A 1.5 g lithium pouch cell has to stay fixed to an upright plastic wall inside a toy ball that gets dropped from 0.8 m, at about 1,000 g. The cell's flat face is 15 x 8 mm, and the wall behind it is 13 mm wide and 9.2 high; up to 0.7 mm is free between the two, the pouch must not be dented, and 200,000 are needed each year.

A pouch can't be clamped or screwed without harm, so it is stuck down over its face. Closed-cell foam tape with adhesive on both sides does this in one step and evens out the pressure on the soft foil. It is cut on a steel-rule die, the cheapest tool for a flat shape.

The pad is 12 x 8 mm, which uses the full height of the cell's flat face and leaves 0.5 mm of wall free at each side. At 1,000 g the cell pulls with 0.0015 x 9,810 = 15 N. Over 95 mm² that is 0.16 MPa for a moment, a modest load for foam tape.

At 0.5 mm thick it fits the gap. The corners are rounded to 1 mm.

CAD program (FreeCAD, mm):

```python
"""Cell pad."""

import FreeCAD as App
import Part
from FreeCAD import Vector

PAD_T, PAD, PAD_CORNER = 0.5, (12.0, 8.0), 1.0

pad = Part.makeBox(PAD[0], PAD[1], PAD_T, Vector(-PAD[0] / 2, -PAD[1] / 2, 0))
corners = [
    e for e in pad.Edges
    if e.BoundBox.ZLength > PAD_T / 2
]
pad = pad.makeFillet(PAD_CORNER, corners)

result = pad
Part.show(result)
```
